At each end of a machine's bridge a hollow cap dresses the front part of the beam's end plate. The cap is split on its upright middle plane; you design one side of it.

Datum: the beam's end face, its underside, and that middle plane. On the machine's front, the end plate's edge stands 165 mm from the plane up to 585 mm height, then slopes in to 75 mm at 713 mm. The cap must be flush with it there, and look the same on both sides of the plane. Two welded lugs with M5 threads stand at 95 and 525 mm height, 20 mm out from the end face. Their outer faces are 163 mm from the plane.

The column's head stands 38 mm out beyond the beam's end, and its top is level with the underside. The cap may hang up to 100 mm below the underside. A faceted front, made separately, is welded on 125 mm out. It carries no load, but it is seen from everywhere. 80 a year.

A closed ring can't come off a press brake, so a side that ends on the middle plane at top and bottom is the right piece to fold. It is one strip of 2 mm DC01, 125 mm deep and about a metre long when flat, with four bends.

The outer face runs 165 mm from the middle plane, so the sheet lies flat on the lugs at 163. At the top it slopes in from 585 mm height to 75 mm off the plane at 713 mm, which follows the end plate's edge. At the bottom it slopes in and closes 65 mm below the beam.

There it would hit the column's head, so the lower panels are cut back 40 mm from the beam's end. That clears the 38 mm by 2, and the cut ends 8 mm above the bend. Two 5.5 mm holes meet the lugs. The part is welded to its neighbours, dressed and powder coated with them.

The model, in CadQuery:

```python
"""End cap half."""

import cadquery as cq

SHEET = 2
PLATE = 12
THICK = 25
FREE = {3: 3.4, 4: 4.5, 5: 5.5, 6: 6.6, 8: 9, 10: 11, 12: 13.5, 16: 17.5, 20: 22}
COLUMN_OUT = 1930
COLUMN_D = 560
HEAD_TOP = 2080
HAUNCH = 225
BEAM_L = 3760
BEAM_Z = HEAD_TOP + THICK
END_CAP = [(0, 2040), (115, 2040), (165, 2140), (165, 2690), (75, 2818), (0, 2818)]
END_CAP_X = BEAM_L / 2 + PLATE
END_CAP_L = 125
CAP_LUG, CAP_LUG_Z = (40, 30), (2200, 2630)


def shifted(points, dx=0, dy=0):
    return [(x + dx, y + dy) for x, y in points]


half = (
    cq.Workplane("XY")
    .polyline(shifted(END_CAP, 0, -BEAM_Z))
    .close()
    .extrude(END_CAP_L)
    .edges("|Z and (not <X)")
    .fillet(2 * SHEET)
    .faces("|Z or <X")
    .shell(-SHEET)
)

# clears the column head
haunch = (
    cq.Workplane("XY")
    .box(COLUMN_D, HAUNCH, COLUMN_OUT - END_CAP_X + 2, centered=(True, False, False))
    .translate((0, END_CAP[2][1] - BEAM_Z + 8 - HAUNCH, 0))
)

bores = (
    cq.Workplane("YZ", origin=(END_CAP[2][0], 0, 0))
    .pushPoints([(z - BEAM_Z, CAP_LUG[0] / 2) for z in CAP_LUG_Z])
    .circle(FREE[5] / 2)
    .extrude(-SHEET)
)

result = half.cut(haunch).cut(bores)
```
